- Job: the visible deck of a show plinth, on which a life-size figure stands.
- Outside of the plinth: 500 x 380 mm. The deck's upper face is 150 mm above the floor.
- Below it: four upright boards, 12 mm thick, flush with the plinth's outside, and two 12 mm ribs running front to back, centred 130 mm left and right of the middle. The ribs stand on a steel plate.
- Load: normally little, since a stand carries the figure. To be safe, take all 40 kg on its two soles, about 100 mm either side of the middle.
- No fixings may show from above.
- Indoors, carried from fair to fair. Two a year.

The deck has to carry 400 N between two ribs and hide its joints. I rout it from 12 mm plywood on the vacuum table, all from the underside, and paint it.

A rebate 12 mm wide and 8 mm deep runs round the edge. The walls glue into it, and only a 4 mm edge of the deck shows. Two grooves, 12.4 mm wide and 4 mm deep, locate the ribs with 0.4 mm of play for glue and leave 8 mm of wood above them.

A sole with 200 N stands about 30 mm inside a rib. That gives at most 6 N m, spread over some 230 mm of a shoe's length: 6,000 / (230 x 12² / 6) = 1.1 MPa. The ribs take most of the load to the steel plate.

CAD program (CadQuery, mm):

```python
"""Plinth top. Its underside is up."""

import cadquery as cq

PLINTH_W = 500
PLINTH_D = 380
LEFT, RIGHT = 1, -1
SIDES = {LEFT: "left", RIGHT: "right"}
PLY = 12
REBATE = 8
PLINTH_RIB_X = 130
RIB_GROOVE = 4
RIB_PLAY = 0.4
ABOVE = (True, True, False)

top = (
    cq.Workplane("XY")
    .box(PLINTH_W, PLINTH_D, PLY - REBATE, centered=ABOVE)
    .union(cq.Workplane("XY").box(PLINTH_W - 2 * PLY, PLINTH_D - 2 * PLY, PLY, centered=ABOVE))
)
grooves = (
    cq.Workplane("XY", origin=(0, 0, PLY))
    .pushPoints([(x * PLINTH_RIB_X, 0) for x in SIDES])
    .rect(PLY + RIB_PLAY, PLINTH_D)
    .extrude(-RIB_GROOVE)
)

result = top.cut(grooves)
```
